One piece has to hold a caulking gun's turning cradle to the handle, guide the push rod and seat a spring. Datum: the face that holds the cradle's washer; distances run rearward.

- Washer: nylon, 44 mm outside, 23.2 mm bore, 1 mm thick. It must turn freely.
- Handle: a spigot end, 22.7 mm in diameter, must be met metal to metal at 2 mm. Behind it is an M18 × 1.5 thread; nothing may pass 24.6 mm.
- Rod: 8 mm, sliding through the centre.
- Spring: 12 mm outside, seated at 7 mm, open to the rear.
- In front: a cartridge of 47 mm bore may slip over this part, which may stand 6 mm forward.

It is tightened from the front, through the cradle's 24 mm nozzle opening, to 8 Nm with a 12 mm hexagon key before the rod goes in, and must come undone later with the rod in place. Thrust: 490 N. Quantity: 200,000 a year.

Because the piece bottoms on the spigot, its 2 mm shoulder sets the cradle's gap and nobody has to judge it. The shoulder is turned, with an undercut 3 mm wide behind it so that the thread can't hold it off.

I die cast it in A380, which forms the head, socket and hollow shank cheaply. The thread, shoulder, bore and straight-walled pocket are then cut in one chucking, so that they run true to each other.

The head is 45.5 mm across and 5.3 mm thick: it backs the whole washer, yet enters a 47 mm cartridge. Its socket tapers from 12.4 to 12.1 mm for the key. Once the rod blocks it, two 5.5 mm holes take a pin spanner.

The rod runs in an 8.2 mm bore, and the spring stands in a 12.6 mm pocket. Between pocket and thread root about 80 mm² remain. Tightening pulls with some 2.2 kN; with the thrust that makes about 34 MPa.

The part in FreeCAD (millimetres):

```python
"""Hollow screw. z = 0 under the head; a long key drives it through the nozzle opening, and the drive spring stands in its shank."""

from math import cos, radians, sin, tan

import FreeCAD as App
import Part
from FreeCAD import Vector

GUIDE_D = 8.2
GUIDE_SINK = 9  # leads the rod into the bore
DRAFT = 3
EDGE_R = 0.6
CORNER_R = 0.5
SLOPE = tan(radians(DRAFT))
SWIVEL_GAP = 0.8
OUTER_T = 2
REAR_T = 2.5
SPIGOT_D = 23
SEAT_DRAFT = 2
SEAT_R = 0.2
INNER_T = 1
THREAD_D = 18
SCREW_L = 24.4
SCREW_CHAMFER = 1
NECK_R = 0.4
SCREW_SHOULDER, UNDERCUT_D, UNDERCUT_W, POCKET_D, SPRING_FLOOR = 2, 15.7, 3, 12.6, 7
SCREW_HEAD_D, SCREW_HEAD_T = 45.5, 5.3  # enters a cartridge's 47 bore
SOCKET_AF, SOCKET_DEPTH = 12.4, 4.5  # tapers to 12.1, for a 12 mm hexagon key
SPANNER_D, SPANNER_PITCH, SPANNER_DEPTH = 5.5, 27, 3  # for a pin spanner, once the rod fills the socket
REAR_FACE = -SWIVEL_GAP - OUTER_T - REAR_T
SCREW_SEAT, THREAD_START = REAR_FACE - INNER_T, SCREW_SHOULDER + UNDERCUT_W
SPIGOT_END, SEAT_SLOPE = SCREW_SEAT + SCREW_SHOULDER, tan(radians(SEAT_DRAFT))
SPIGOT_END_R = SPIGOT_D / 2 + SPIGOT_END * SEAT_SLOPE
SCREW_SECTION = [(0, -SCREW_HEAD_T, 0), (SCREW_HEAD_D / 2 - SCREW_HEAD_T * SLOPE, -SCREW_HEAD_T, EDGE_R), (SCREW_HEAD_D / 2, 0, 0),
                 (SPIGOT_END_R + SCREW_SHOULDER * SLOPE, 0, SEAT_R), (SPIGOT_END_R, SCREW_SHOULDER, NECK_R), (UNDERCUT_D / 2, SCREW_SHOULDER, 0),
                 (UNDERCUT_D / 2, THREAD_START, 0), (THREAD_D / 2, THREAD_START, 0), (THREAD_D / 2, SCREW_L - SCREW_CHAMFER, 0),
                 (THREAD_D / 2 - SCREW_CHAMFER, SCREW_L, 0), (POCKET_D / 2, SCREW_L, 0), (POCKET_D / 2, SPRING_FLOOR, 0), (0, SPRING_FLOOR, 0)]


def outline(corners):
    """A face in the XZ plane from corners (x, z, radius)."""
    points = [Vector(x, 0, z) for x, z, _ in corners]
    edges = []
    first = last = points[0]
    for i in range(1, len(corners)):
        point, radius = points[i], corners[i][2]
        if radius:
            back = (points[i - 1] - point).normalize()
            ahead = (points[(i + 1) % len(points)] - point).normalize()
            half = back.getAngle(ahead) / 2
            start = point + back * (radius / tan(half))
            middle = point + (back + ahead).normalize() * (radius / sin(half) - radius)
            end = point + ahead * (radius / tan(half))
            edges.append(Part.LineSegment(last, start).toShape())
            edges.append(Part.Arc(start, middle, end).toShape())
            last = end
        else:
            edges.append(Part.LineSegment(last, point).toShape())
            last = point
    edges.append(Part.LineSegment(last, first).toShape())
    return Part.Face(Part.Wire(edges))


def hexagon(across_flats, z):
    """The corners of a hexagon with two of them on the Y axis."""
    radius = across_flats / 2 / cos(radians(30))
    return [Vector(radius * cos(radians(a)), radius * sin(radians(a)), z) for a in range(90, 450, 60)]


mouth = hexagon(SOCKET_AF, -SCREW_HEAD_T)
floor = hexagon(SOCKET_AF - 2 * SOCKET_DEPTH * SEAT_SLOPE, -SCREW_HEAD_T + SOCKET_DEPTH)
loops = [mouth[::-1], floor] + [[mouth[i - 1], mouth[i], floor[i], floor[i - 1]] for i in range(6)]
socket = Part.Solid(Part.Shell([Part.Face(Part.makePolygon(loop + loop[:1])) for loop in loops]))
socket = socket.makeFillet(CORNER_R, [e for e in socket.Edges if e.CenterOfMass.z > -SCREW_HEAD_T + 0.1])

spanner_holes = [
    Part.makeCone(SPANNER_D / 2, SPANNER_D / 2 - SPANNER_DEPTH * tan(radians(2 * DRAFT)), SPANNER_DEPTH, Vector(0, y, -SCREW_HEAD_T))
    for y in (-SPANNER_PITCH / 2, SPANNER_PITCH / 2)
]

sink_depth = (GUIDE_SINK - GUIDE_D) / 2
guide = Part.makeCylinder(GUIDE_D / 2, SCREW_HEAD_T + SPRING_FLOOR, Vector(0, 0, -SCREW_HEAD_T))
guide_sink = Part.makeCone(GUIDE_D / 2, GUIDE_SINK / 2, sink_depth, Vector(0, 0, SPRING_FLOOR - sink_depth))

screw = outline(SCREW_SECTION).revolve(Vector(0, 0, 0), Vector(0, 0, 1), 360)
for tool in [socket] + spanner_holes + [guide, guide_sink]:
    screw = screw.cut(tool)

result = screw
Part.show(result)
```
